Design the structural shin of a prosthetic knee, 2,000 a year. From the knee axis (x back, z up): two needle bearings, 18 mm outside, sit 21 to 35 mm either side of the middle, with a 38 mm wide knee head between them. A damper's lower pin, 10 mm, lies at z = −208 in a 15 mm long bush; its upper end is 31 mm behind the axis. A 34 mm tube is gripped from below, at least 40 mm deep, with its end at −226.5, against the 1.5 mm flange of a plug that closes it. The head must stop at 0° on a rubber pad at x = −31, z = −6, and at 135° on a 3 mm acetal plate, held by two M3 screws, about 25 mm from the axis. An electronics box, 40 mm wide, enters the front from −21 to −148. Loads are 1,470 N at push-off, 100 N·m on the 135° stop and 9.8 kN from the damper. A cover leaves 86 mm of width at the knee and 48 mm at the bottom. M3 screws hold a cap over each bearing (x = −23.5, z = 0), a calf carrier on both sides (x = −8, z = −150 and x = −3, z = −184), the cover on the inner side, +y (x = −16, z = −42), and the box in the middle of the front (z = −14.5 and −156). The knee sensor's lead runs down inside the inner cheek, the tube's lead passes through the roof above the tube, and ties hold the damper's leads to the side walls at z = −136. It gets wet.

Every load meets here, so I keep it to one piece: a channel milled from 7075-T6 plate and anodised. It is open behind, where the damper leans out and rocks. It is 72 mm wide at the knee and tapers inward below; under the thick bearing cheeks the side walls are mostly 3 mm.

A bridge between the cheeks carries both stops. The pad lies in a rebate 1 mm deep. At 135° the bridge takes 100 N·m / 25 mm = 4 kN.

The damper's fork is only 15.4 mm wide, so the pin is held close to its eye and bends little. Below it, a 34.04 mm bore takes 40.5 mm of the tube, and a 2 mm slit with an M5 screw pinches the lower part.

Pocket corners of 10.5 mm and floor radii of 4 mm allow stout cutters in the deep channel and avoid sharp notches. The peak stress is estimated at 165 MPa under full damper force, against about 420 yield in plate 70 mm thick, and about 200 pulsating. That is a thin fatigue margin, to be proved by test.

The part in CadQuery (millimetres):

```python
"""Shin frame."""

import math
import cadquery as cq


def sin(degrees):
    return math.sin(math.radians(degrees))


def cos(degrees):
    return math.cos(math.radians(degrees))


def tan(degrees):
    return math.tan(math.radians(degrees))


FLEXION = 135
COVER_SCREW_X = -16
COVER_SCREW_Z = -42
CRANK, CRANK_RISE, LOWER_PIN_Z = 32, 17, -208
PIN_Z = CRANK * sin(CRANK_RISE)
NOSE_Z = -6
LUG_R = 11
CRANK_SOLE = PIN_Z - LUG_R
BEARING_D = 18
BEARING_Y = 21
BEARING_SEAT_D = BEARING_D - 0.025  # R6, for a drawn cup in light metal
LOWER_PIN_D, PIVOT_SEAT, PIVOT_SEAT_D = 10, 25, 16
FRAME_FRONT, FRAME_REAR, FRAME_SHOULDER, FRAME_FOOT, FRAME_WALL, FRAME_EDGE_R = -40.5, 21, -231, -267, 3, 8
CHEEK_Y, BOSS_Y, CHEEK_FOOT, TAPER_Z, FRAME_TAPER, CHIN_Z = 36, 20.1, -13, -50, 3.6, -168
CLAMP_R, CLAMP_LUG_R, CLAMP_LUG_W, CLAMP_BLEND, CLAMP_BORE = 20.5, 26.5, 20, 7.5, 34.04  # for the 34 mm prosthetic tube
FRAME = ((FRAME_FRONT, -7, 5), (-30, 3.5, 8), (16.3, 20.3, 13.5), (10, -27, 60), (10, -125, 200), (FRAME_REAR, -195, 60), (FRAME_REAR, -241, 11), (CLAMP_LUG_R, -248, 3),
         (CLAMP_LUG_R, FRAME_FOOT + 5, 3), (FRAME_REAR, FRAME_FOOT), (-FRAME_REAR, FRAME_FOOT), (-FRAME_REAR, -219, 20), (FRAME_FRONT, CHIN_Z + 6))
FRAME_BEVEL = ((-38, -150), (-15, FRAME_SHOULDER))  # where the bevel of the lower front edges meets the sides
BRIDGE_REAR, BRIDGE_TOP, BRIDGE_BOTTOM, BRIDGE_BLEND = -16, -8, -20, 2
PIVOT_HALF, ROOF_TOP, ROOF_FOOT, FORK_R = 9, -220, -225, 5.2
LOWER_BUSH_L = 15  # longer than its eye, so that only the bush meets the fork
PIVOT_TOP, PIVOT_FORK_HALF = LOWER_PIN_Z + PIVOT_HALF, LOWER_BUSH_L / 2 + 0.2
FRAME_POCKETS = ((CHIN_Z, ROOF_TOP, -PIVOT_HALF, -1, 5), (CHEEK_FOOT, ROOF_TOP, PIVOT_HALF, 1, FRAME_WALL), (CHEEK_FOOT, PIVOT_TOP, -18, 1, FRAME_WALL),
                 (BRIDGE_BOTTOM, -180, -33, 1, FRAME_WALL), (BRIDGE_BOTTOM, -150, -37.5, 1, FRAME_WALL))
POCKET_R, FLOOR_R = 10.5, 4
PINCH_X = 21.5
PINCH_Z = -255.5
PINCH_SEAT = 6
SLIT = 2
SLIT_END = -238
SLIT_END_D = 6
STOP_T = 3
STOP_H = 13
STOP_ARM = 26
STOP_SCREWS = ((-12, -1), (12, -1))
STOP_FACE = cq.Vector(sin(FLEXION), 0, cos(FLEXION))
STOP_SEAT = cq.Plane(cq.Vector(cos(FLEXION), 0, -sin(FLEXION)) * STOP_ARM + STOP_FACE * (CRANK_SOLE - STOP_T), cq.Vector(0, 1, 0), STOP_FACE)
PAD_X, PAD_SIZE, PAD_T, PAD_PLAY = -31, (16, 35, 3.2), 3, 0.3
CAP_R = 13
CAP_TAIL = -23.5
LEAD_X = -16.5
LEAD_HOLE = 5.5
LEAD_WELL_D, LEAD_WELL_Y, LEAD_WELL_END, WELL_SPOT_D, WELL_SPOT_Z = 8, 27.5, -30, 10, 6.3
TIE_X, TIE_Z, TIE_HOLE = -14, -136, 3  # like every hole in the side walls, near their neutral line
TIE_XS = (TIE_X - TIE_HOLE, TIE_X + TIE_HOLE)
CARRIER_SCREWS = ((-8, -150), (-3, -184))
TUBE_LEAD = (-7.5, 0, ROOF_FOOT - 1)
ROOF_HOLE = 10
BOX_SEAT = FRAME_FRONT
BOX_HALF = 20
BOX_TOP = -21
BOX_BOTTOM = -148
WINDOW = ((BOX_HALF + 1.2, BOX_TOP + 0.5, 3.5), (BOX_HALF + 1.2, BOX_BOTTOM, 8), (13, -160, 3.5), (4.5, -160, 3.5), (4.5, BOX_BOTTOM - 3, 3))  # one half; the leads pass beside its tongue
WINDOW_DEPTH, EAR_ZS = 8, (-14.5, -156)


def outline(corners, plane="XZ", offset=0):
    """A polygon; a third number rounds that corner."""
    points = [cq.Vector(c[0], c[1]) for c in corners]
    shape = cq.Workplane(plane).workplane(offset=offset)
    for i, corner in enumerate(corners):
        point, start = points[i], points[i]
        if len(corner) > 2:
            radius = corner[2]
            back = (points[i - 1] - point).normalized()
            ahead = (points[(i + 1) % len(points)] - point).normalized()
            half = back.getAngle(ahead) / 2
            reach = radius / math.tan(half)
            start, end = point + back * reach, point + ahead * reach
            middle = point + (back + ahead).normalized() * (radius / math.sin(half) - radius)
        shape = shape.lineTo(start.x, start.y) if i else shape.moveTo(start.x, start.y)
        if len(corner) > 2:
            shape = shape.threePointArc((middle.x, middle.y), (end.x, end.y))
    return shape.close()


def mirrored(corners):
    """One half of an outline, and its image across the second axis."""
    return (*corners, *[(-c[0], *c[1:]) for c in corners[::-1]])


def across(corners, half=80):
    """A side outline drawn out to both sides."""
    return outline(corners, "XZ", -half).extrude(2 * half)


def block(xs, ys, zs):
    return cq.Solid.makeBox(abs(xs[1] - xs[0]), abs(ys[1] - ys[0]), abs(zs[1] - zs[0]), cq.Vector(min(xs), min(ys), min(zs)))


def hole(body, at, way, d, depth, sink=0):
    """A hole in the body; sink is the diameter of a 90 degree countersink."""
    at, way = cq.Vector(at), cq.Vector(way)
    body = body.cut(cq.Solid.makeCylinder(d / 2, depth, at, way))
    if sink:
        body = body.cut(cq.Solid.makeCone(sink / 2, d / 2, (sink - d) / 2, at, way))
    return body


def tapped(body, at, way, d, pitch, depth):
    """A blind tapped hole, drilled two pitches deeper."""
    body = hole(body, at, way, d, depth)
    return hole(body, at, way, d - pitch, depth + 2 * pitch)


def collar_outline(z, radius, lug_r, lug_w, blend=5.5):
    """A pinch collar with its lugs at the rear."""
    half = lug_w / 2
    blend_y = half + blend
    blend_x = math.sqrt((radius + blend) ** 2 - blend_y ** 2)
    touch_x, touch_y = (c * radius / (radius + blend) for c in (blend_x, blend_y))
    return (
        cq.Workplane("XY", origin=(0, 0, z))
        .moveTo(lug_r + 2, -half)
        .lineTo(lug_r + 2, half)
        .lineTo(blend_x, half)
        .tangentArcPoint((touch_x, touch_y), relative=False)
        .threePointArc((-radius, 0), (touch_x, -touch_y))
        .tangentArcPoint((blend_x, -half), relative=False)
        .close()
    )


def cut_pinch(body, x, seat, z):
    """Thread, clearance and counterbore of an M5 pinch screw."""
    body = hole(body, (x, 0, z), (0, -1, 0), 5, 15)
    body = hole(body, (x, 0, z), (0, 1, 0), 5.5, 15)
    return hole(body, (x, seat, z), (0, 1, 0), 9, 15)


def frame_half(z):
    """Half the width of the shin frame."""
    return CHEEK_Y - max(TAPER_Z - z, 0) * tan(FRAME_TAPER)


def frame_plan(top, bottom, x, grow=0, corner=()):
    """The frame seen from behind, between two heights."""
    knuckle = [(CHEEK_Y + grow, TAPER_Z, 100)] * (bottom < TAPER_Z < top)
    return outline(mirrored([(frame_half(bottom) + grow, bottom, *corner), *knuckle, (frame_half(top) + grow, top, *corner)]), "YZ", x)


def frame_bevel(side):
    """The plane of the 45 degree bevel on a lower front edge."""
    start, end = (cq.Vector(x, side * frame_half(z), z) for x, z in FRAME_BEVEL)
    run = end - start
    dip = math.degrees(math.atan2(abs(run.y), -run.z) + math.asin(run.x / math.hypot(run.y, run.z)))
    return cq.Plane(start, run, cq.Vector(-1, side * cos(dip), -sin(dip)))


def frame_pocket(top, bottom, floor, way, wall):
    return (
        frame_plan(top, bottom, floor, -wall, [POCKET_R])
        .extrude(way * 80)
        .faces("<X" if way > 0 else ">X")
        .edges()
        .fillet(FLOOR_R)
    )


def between_cheeks(face, reach):
    """The room of the knee head over one face of the bridge."""
    room = across(mirrored([(BOSS_Y, 0, BRIDGE_BLEND), (BOSS_Y, 40)]), reach)
    return room.val().moved(cq.Location(face))


def clamp_envelope():
    """The collar and lugs of the tube clamp, blended into the shoulder of the frame."""
    return (
        collar_outline(FRAME_FOOT - 1, CLAMP_R, CLAMP_LUG_R, CLAMP_LUG_W, CLAMP_BLEND)
        .extrude(FRAME_SHOULDER - FRAME_FOOT + 1)
        .union(cq.Workplane(obj=block((-60, 60), (-60, 60), (FRAME_SHOULDER, 40))))
        .edges(cq.selectors.BoxSelector((-50, -50, FRAME_SHOULDER - 1), (50, 50, FRAME_SHOULDER + 1)))
        .fillet(FLOOR_R)
    )


def pad_pocket(z, grow=0):
    length, width, radius = PAD_SIZE
    return (
        cq.Workplane("XY", origin=(PAD_X, 0, z))
        .rect(length + 2 * grow, width + 2 * grow)
        .extrude(PAD_T)
        .edges("|Z")
        .fillet(radius + grow)
    )


frame = (
    frame_plan(30, FRAME_FOOT - 1, FRAME_FRONT)
    .extrude(80)
    .faces("<X")
    .edges()
    .filter(lambda e: abs(e.Center().y) > 1)
    .fillet(FRAME_EDGE_R)
    .intersect(across(FRAME))
)
for side in (1, -1):
    frame = frame.cut(block((-20, 92), (-15, 15), (0, 20)).moved(cq.Location(frame_bevel(side))))
frame = frame.intersect(clamp_envelope())
for pocket in FRAME_POCKETS:
    frame = frame.cut(frame_pocket(*pocket))

# Bridge, with the seats of both stops
bridge_top = cq.Plane(cq.Vector(0, 0, BRIDGE_TOP), cq.Vector(0, 1, 0), cq.Vector(0, 0, 1))
bridge_rear = cq.Plane(cq.Vector(BRIDGE_REAR, 0, 0), cq.Vector(0, 1, 0), cq.Vector(1, 0, 0))
for face, reach in ((bridge_top, 50), (bridge_rear, 30), (STOP_SEAT, STOP_H)):
    frame = frame.cut(between_cheeks(face, reach))
frame = frame.cut(pad_pocket(NOSE_Z - PAD_T, PAD_PLAY))
for at in STOP_SCREWS:
    frame = tapped(frame, STOP_SEAT.toWorldCoords(at), STOP_FACE * -1, 3, 0.5, 6)
for side in (1, -1):
    inward = (0, -side, 0)
    frame = hole(frame, (0, side * CHEEK_Y, 0), inward, BEARING_SEAT_D, CHEEK_Y - BEARING_Y, sink=BEARING_D + 0.8)
    frame = hole(frame, (0, side * CHEEK_Y, 0), inward, 14, 20)
    frame = tapped(frame, (CAP_TAIL, side * CHEEK_Y, 0), inward, 3, 0.5, 8)
    frame = hole(frame, (LEAD_X, side * LEAD_WELL_Y, WELL_SPOT_Z), (0, 0, 1), WELL_SPOT_D, CAP_R)
    frame = hole(frame, (LEAD_X, side * LEAD_WELL_Y, CAP_R), (0, 0, -1), LEAD_WELL_D, CAP_R - LEAD_WELL_END)
    frame = hole(frame, (0, side * PIVOT_SEAT, LOWER_PIN_Z), (0, side, 0), PIVOT_SEAT_D, 10)
    frame = hole(frame, (0, side * PIVOT_SEAT, LOWER_PIN_Z), inward, LOWER_PIN_D, PIVOT_SEAT, sink=LOWER_PIN_D + 1)
    for x, z, d in [(x, TIE_Z, TIE_HOLE) for x in TIE_XS] + [(*at, 3) for at in CARRIER_SCREWS]:
        frame = hole(frame, (x, side * (frame_half(z) + 1), z), inward, d, FRAME_WALL + 2)
frame = hole(frame, (LEAD_X, CHEEK_Y, 0), (0, -1, 0), LEAD_HOLE, CHEEK_Y - LEAD_WELL_Y)
frame = hole(frame, (COVER_SCREW_X, CHEEK_Y, COVER_SCREW_Z), (0, -1, 0), 3, 7)

# Window for the electronics housing
frame = frame.cut(outline(mirrored(WINDOW), "YZ", BOX_SEAT).extrude(WINDOW_DEPTH))
frame = tapped(frame, (BOX_SEAT, 0, EAR_ZS[0]), (1, 0, 0), 3, 0.5, 7)
frame = hole(frame, (BOX_SEAT, 0, EAR_ZS[1]), (1, 0, 0), 3, WINDOW_DEPTH)

# Fork of the damper and clamp of the tube
fork_reach = PIVOT_HALF + FLOOR_R + 1
frame = frame.cut(
    outline(mirrored([(PIVOT_FORK_HALF, ROOF_TOP, FORK_R), (PIVOT_FORK_HALF, PIVOT_TOP + 1)]), "YZ", -fork_reach)
    .extrude(2 * fork_reach)
)
frame = hole(frame, (0, 0, FRAME_FOOT), (0, 0, 1), CLAMP_BORE, ROOF_FOOT - FRAME_FOOT, sink=CLAMP_BORE + 1)
frame = hole(frame, TUBE_LEAD, (0, 0, 1), ROOF_HOLE, ROOF_TOP + 3 - TUBE_LEAD[2])
frame = frame.cut(block((0, 40), (-SLIT / 2, SLIT / 2), (FRAME_FOOT, SLIT_END)))
frame = hole(frame, (0, 0, SLIT_END), (1, 0, 0), SLIT_END_D, 40)
frame = cut_pinch(frame, PINCH_X, PINCH_SEAT, PINCH_Z)

result = frame
```
